- The gripping face of a robot finger: it must hold smooth parts by friction and not mark them.
- It covers a flat aluminium fingertip face, 22 mm wide and 37.5 mm tall, with R3 on the two upper corners.
- Up to 235 N presses on it, and the part's weight pulls along the face.
- The finger may lean in by up to 0.8°, so the top touches first; the pad should even that out.
- Nothing may stand proud of the face to catch on the work, and the edges must not peel.
- Schools, labs and small shops, indoors. 3,000 a year.

Silicone grips smooth parts and leaves few marks. I mould it straight onto the primed fingertip, so the bond covers the whole face and there is no separate gluing step; screws or clips would stand in the way of the work.

The outline follows the metal exactly, 22 × 37.5 mm with R3 upper corners, so no lip hangs over to peel. Spread over that area, 235 N is only about 0.29 MPa.

The lean sets the thickness. Over 37.5 mm, 0.8° is 0.5 mm, so if the finger's joints had no play, the rubber would have to give that much at the top before the foot touches. The face is plain and flat.

A thin sheet held on both faces has no room to bulge: at 1.5 mm even soft silicone, 30 Shore A with a modulus of about 1.1 MPa, acts like 47 MPa and gives only about 0.01 mm under 235 N. It would bear near its top alone. So the pad is 6 mm thick, in 30 Shore A, and acts like about 4 MPa. The lean asks it to give 0.26 mm on average, and 4 MPa × 0.26 / 6 × 821 mm² is about 140 N; from there up the foot bears too. A lighter grip on a full 0.8° still leaves the foot clear. At 5 mm it would take about 225 N, nearly all there is. The price is some sway: each 10 N along the face shifts the part by about 0.2 mm.

I ask the fingertip's designer to set the metal face back 4.5 mm, so that the gripping face stays in place. The metal there is only 4.8 mm thick, so its back must move too, by 3.5 mm, as far as the counterbore of the fingertip's screw. That leaves 3.8 mm: with all 235 N at the very top, 22.5 mm above the thicker foot, it bears about 100 MPa, and 6061-T6 yields at about 275.

The model, in CadQuery:

```python
"""Pad. The origin is the finger joint below it; Y runs up the finger, and the gripping face looks to -X."""

import cadquery as cq

PAD_OFFSET = 7.4
SEAT_Y = 6.5
PAD_W = 22
PAD_L = 37.5
PAD_T = 6  # in 30 Shore A, so that 235 N evens out a lean of 0.8 degrees
PAD_R = 3

# Seen along X: up the finger and across it.
pad = (
    cq.Workplane("YZ", origin=(-PAD_OFFSET, 0, 0))
    .center(SEAT_Y + PAD_L / 2, 0)
    .rect(PAD_L, PAD_W)
    .extrude(PAD_T)
    .edges("|X and >Y")
    .fillet(PAD_R)
)

result = pad
```
